This part holds the sprocket shaft of a track drive on the outside of the hull. All distances run outward from the hull wall's outer face.

- Wall: 4 mm steel with a 70.3 mm opening on the shaft's axis and four 9 mm holes on an 85 mm circle, for M8 × 20 screws from inside.
- Bearings: two 6206 (30 × 62 × 16 mm), at 2 to 18 and 34 to 50 mm. A shaft collar of 36 mm lies inboard of them.
- Outer end: a seal cover 10 mm thick, with a 61.9 mm spigot 1.8 mm long and four M6 screws on an 85 mm circle.
- The sprocket's turning flange begins at 74 mm, and the track runs round at a radius of 70 mm.

Track pull is up to 2,000 N, square to the shaft, at 90 mm. A reducer hung on the shaft's inner end adds up to 940 N, also square to it, in a line 13 mm inside the datum. Expect mud and water; the flanges and the screws through the wall are fitted with liquid sealant. Sixty a year.

The pull acts outside both bearings, so it loads the outer one with 2,000 × 80 / 32 = 5,000 N and the inner one with 3,000 N the other way. At worst the reducer adds 940 × 23 / 32 = 680 N to the outer one and 1,600 N to the inner one. Both seats must therefore be stiff and in line.

I turn the housing from 6061-T6 bar, 104 mm in diameter and 52 mm long outside the wall. A 70 mm spigot, 1.8 mm long, centres it in the wall. The 62 mm bore runs from the outer end to a shoulder 2 mm from the wall, so both seats are cut in one setting. The shoulder's 55 mm bore clears the collar.

The wall round the bearings is 21 mm thick, which gives room for the screws. M8 threads 19 mm deep take 16 mm of screw, twice its diameter, as suits aluminium. The M6 threads lie opposite on the same circle, with 11 mm of metal between the drilled holes.

The model, in build123d:

```python
"""Bearing housing."""

import math
from build123d import *

Z = Vector(0, 0, 1)
SIDES = (-1, 1)
CUT = Mode.SUBTRACT
PITCH = {3: 0.5, 4: 0.7, 5: 0.8, 6: 1, 8: 1.25, 10: 1.5, 16: 2}
LEAD_IN = 0.5
B6206 = (30, 62, 16, 41.4)
PILOT_D = 70
PILOT_L = 1.8
FACE_PCD = 85
HOUSING_D = 104
HOUSING_L = 52
HOUSING_LIP = 2
HOUSING_THREAD_DEPTH = 19
COVER_THREAD_DEPTH = 14
HOUSING_SCREWS = [(s * FACE_PCD / 2, 0) for s in SIDES] + [(0, s * FACE_PCD / 2) for s in SIDES]      # in both ends of the housing


def outline(corners):
    """A face through corners (x, y) or (x, y, radius)."""
    points, ends = [Vector(*c[:2]) for c in corners], []
    for k, (p, c) in enumerate(zip(points, corners)):
        if len(c) < 3:
            ends.append((p, None, p))
            continue
        a, b = (points[k - 1] - p).normalized(), (points[(k + 1) % len(points)] - p).normalized()
        half = math.acos(a.dot(b)) / 2
        ends.append((p + a * (c[2] / math.tan(half)), p + (a + b).normalized() * (c[2] / math.sin(half) - c[2]), p + b * (c[2] / math.tan(half))))
    edges = []
    for (start, middle, end), following in zip(ends, ends[1:] + ends[:1]):
        if middle is not None:
            edges.append(Edge.make_three_point_arc(start, middle, end))
        if (following[0] - end).length > 1e-6:
            edges.append(Edge.make_line(end, following[0]))
    return Face(Wire(edges))


def turned(section, plane=Plane.XY, mode=Mode.ADD):
    """Revolves a half section of (radius, height) about the plane's normal."""
    revolve(plane * (Plane.XZ * outline(section)), Axis(plane.origin, plane.z_dir), mode=mode)


def pegs(d, starts, length, way=Z, mode=Mode.ADD):
    with Locations([Plane(Vector(*p), z_dir=way) for p in starts]):
        Cylinder(d / 2, length, align=(Align.CENTER, Align.CENTER, Align.MIN), mode=mode)


r, seat, pilot = HOUSING_D / 2, B6206[1] / 2, PILOT_D / 2      # seat for two 6206 bearings
with BuildPart() as part:
    turned([(seat - 3.5, -PILOT_L), (pilot - LEAD_IN, -PILOT_L), (pilot, LEAD_IN - PILOT_L), (pilot, 0), (r - 1, 0), (r, 1), (r, HOUSING_L - 1), (r - 1, HOUSING_L),
            (seat + 1, HOUSING_L), (seat, HOUSING_L - 1), (seat, HOUSING_LIP), (seat - 3.5, HOUSING_LIP)])
    pegs(8, HOUSING_SCREWS, HOUSING_THREAD_DEPTH, mode=CUT)
    pegs(8 - PITCH[8], HOUSING_SCREWS, HOUSING_THREAD_DEPTH + 4, mode=CUT)
    pegs(6, [(*p, HOUSING_L) for p in HOUSING_SCREWS], COVER_THREAD_DEPTH, -Z, CUT)
    pegs(6 - PITCH[6], [(*p, HOUSING_L) for p in HOUSING_SCREWS], COVER_THREAD_DEPTH + 4, -Z, CUT)

result = part.part
```
